- The right-hand landing skid of a model helicopter weighing up to about 4 kg; it shares the weight with a left one.
- Datum: x outward from the centre plane, y aft from the rotor shaft, z up.
- It hangs from two flat pads on the airframe's underside at z = 60 mm, centred at y = −89 and 47, each 24 mm long fore and aft. Each has M3 threads at x = 10 and 20. The airframe's edge is at x = 30.
- The ground line passes through z = 0 at y = 0 and rises 1.5 degrees toward the nose. This keeps the tail's lowest point (y = 750, z = 1) 20 mm off the ground.
- The centre of mass is about 10 mm behind the shaft.
- Hard landings on grass; some spring is welcome.
- 1,000 needed yearly.

Runner, two legs and their fixing tabs are one moulding in glass-filled nylon, PA6-GF30, which gives in a hard landing. At 1,000 a year a mould replaces bending and joining separate struts.

The legs drop at 40 degrees, so the runner sits 91.5 mm from the centre plane. Runner and legs share one plane, and the mould parts along their middle. The runner follows the 1.5 degree ground line and turns up at the front.

Each leg is 24 x 4.5 mm with rounded edges; thicker legs would not fill soundly. Standing, the rear leg carries about 16 N at 68 mm from where it bends away from its pad, at x = 23.4, or roughly 15 MPa. The legs will still sag somewhat with time.

The runner is 8.5 mm in diameter. A groove from below, 2.4 mm wide at its floor, leaves walls of about 3 mm in place of a solid core. The four 3.4 mm screw holes are drilled in a jig afterwards.

The model, in FreeCAD:

```python
"""Right skid, laid in the plane of its legs: x forward along the runner, y up the legs, z outward and up.

The origin is on the runner's axis, abreast of the rotor shaft. Until the last line mirrors it, x points aft.
"""

import math

import FreeCAD as App
import Part
from FreeCAD import Vector

CLEAR = 3.4
FRAME_FLOOR = 60
SKID_MOUNTS = (-89, 47)
SKID_HOLES = (10, 20)
SKID_D, SKID_X, SKID_SLOPE, RAKE = 8.5, 91.5, 40, 1.5
SKID_REAR, SKID_BEND, SKID_TIP = 85, -137, (-158.5, 16.5)
SKID_FEET, LEG_W, LEG_T, KNEE_R = (-98, 32), 24, 4.5, 12  # the legs are no thicker than a mould fills soundly
SLOPE_SIN, SLOPE_COS = math.sin(math.radians(SKID_SLOPE)), math.cos(math.radians(SKID_SLOPE))
SKID_PLANE = App.Placement(
    Vector(SKID_X, 0, SKID_D / 2),
    App.Rotation(Vector(0, 1, 0), Vector(-SLOPE_COS, 0, SLOPE_SIN), Vector(SLOPE_SIN, 0, SLOPE_COS), "ZXY"),
)
TAB_Z = FRAME_FLOOR - LEG_T / 2
KNEE = SKID_X - (TAB_Z - SKID_D / 2) / math.tan(math.radians(SKID_SLOPE))
RUNNER_RISE = math.tan(math.radians(RAKE)) / math.sin(math.radians(SKID_SLOPE))

flat = SKID_PLANE.inverse()


def rounded_path(start, corner, end, radius):
    """Line, arc and line from start to end, rounding the corner."""
    back, onward = (start - corner).normalize(), (end - corner).normalize()
    half = back.getAngle(onward) / 2
    first = corner + back * (radius / math.tan(half))
    last = corner + onward * (radius / math.tan(half))
    middle = corner + (back + onward).normalize() * (radius / math.sin(half) - radius)
    return [
        Part.LineSegment(start, first).toShape(),
        Part.Arc(first, middle, last).toShape(),
        Part.LineSegment(last, end).toShape(),
    ]


def section(point, way, width=LEG_W, thickness=LEG_T):
    """Square to the leg, as that is seen from the front."""
    side = Vector(0, (width - thickness) / 2, 0)
    nose = Vector(0, thickness / 2, 0)
    up = Vector(way.x, 0, way.z).normalize().cross(Vector(0, 1, 0)) * (thickness / 2)
    right, left = point + side, point - side
    curves = [
        Part.LineSegment(left + up, right + up),
        Part.Arc(right + up, right + nose, right - up),
        Part.LineSegment(right - up, left - up),
        Part.Arc(left - up, left - nose, left + up),
    ]
    return Part.Wire([curve.toShape() for curve in curves])


def loft(sections):
    return Part.makeLoft(sections, True, False, False, 8)


# the runner, with round ends
rear, bend = (Vector(x, -x * RUNNER_RISE, 0) for x in (SKID_REAR, SKID_BEND))
tip = Vector(*SKID_TIP, 0)
runner = rounded_path(rear, bend, tip, 20)
profile = Part.Wire(Part.makeCircle(SKID_D / 2, rear, bend - rear))
skid = Part.Wire(runner).makePipeShell([profile], True, False)
for end in (rear, tip):
    skid = skid.fuse(Part.makeSphere(SKID_D / 2, end, end - bend, 0, 90, 360))

# the legs, drawn as they stand under the frame and then laid into the skid's plane
for top, foot in zip(SKID_MOUNTS, SKID_FEET):
    start = Vector(6, top, TAB_Z)
    path = rounded_path(
        start,
        Vector(KNEE, top, TAB_Z),
        SKID_PLANE.multVec(Vector(foot, -foot * RUNNER_RISE, 0)),
        KNEE_R,
    )
    along = Vector(1, 0, 0)
    leg = loft([section(start - along * 5, along, thickness=1), section(start, along)])
    for edge, steps in zip(path, ((0, 4), range(5), (0, 4))):
        first, last = edge.ParameterRange
        params = [first + (last - first) * k / 4 for k in steps]
        leg = leg.fuse(loft([section(edge.valueAt(u), edge.tangentAt(u)) for u in params]))
    for x in SKID_HOLES:
        leg = leg.cut(Part.makeCylinder(CLEAR / 2, LEG_T + 1, Vector(x, top, TAB_Z - (LEG_T + 1) / 2)))
    leg.Placement = flat
    skid = skid.fuse(leg)


def core_section(point, way, half=False):
    """The core's profile square to way, or only the half of it on the left."""
    left = Vector(0, 0, 1).cross(way).normalize()
    narrow = 2.4 / 2
    wide = narrow + SKID_D * math.tan(math.radians(1.5))
    ceiling, floor = Vector(0, 0, 1.3), Vector(0, 0, 1.3 - SKID_D)
    other = 0 if half else -1
    corners = [
        point + left * narrow + ceiling,
        point + left * wide + floor,
        point + left * (other * wide) + floor,
        point + left * (other * narrow) + ceiling,
    ]
    return Part.Face(Part.makePolygon(corners + corners[:1]))


# the runner is cored from below
bend_start, bend_end = (runner[1].valueAt(u) for u in runner[1].ParameterRange)
before, after = bend - rear, tip - bend
core = core_section(rear, before).extrude(bend_start - rear)
core = core.multiFuse(
    [
        core_section(bend_start, before).revolve(
            runner[1].Curve.Center, before.cross(after).normalize(), math.degrees(before.getAngle(after))
        ),
        core_section(bend_end, after).extrude(tip - bend_end),
        core_section(rear, rear - bend, half=True).revolve(rear, Vector(0, 0, -1), 180),
        core_section(tip, tip - bend, half=True).revolve(tip, Vector(0, 0, -1), 180),
    ]
).removeSplitter()
skid = skid.cut(core).removeSplitter()

result = skid.mirror(Vector(0, 0, 0), Vector(1, 0, 0))
Part.show(result)
```
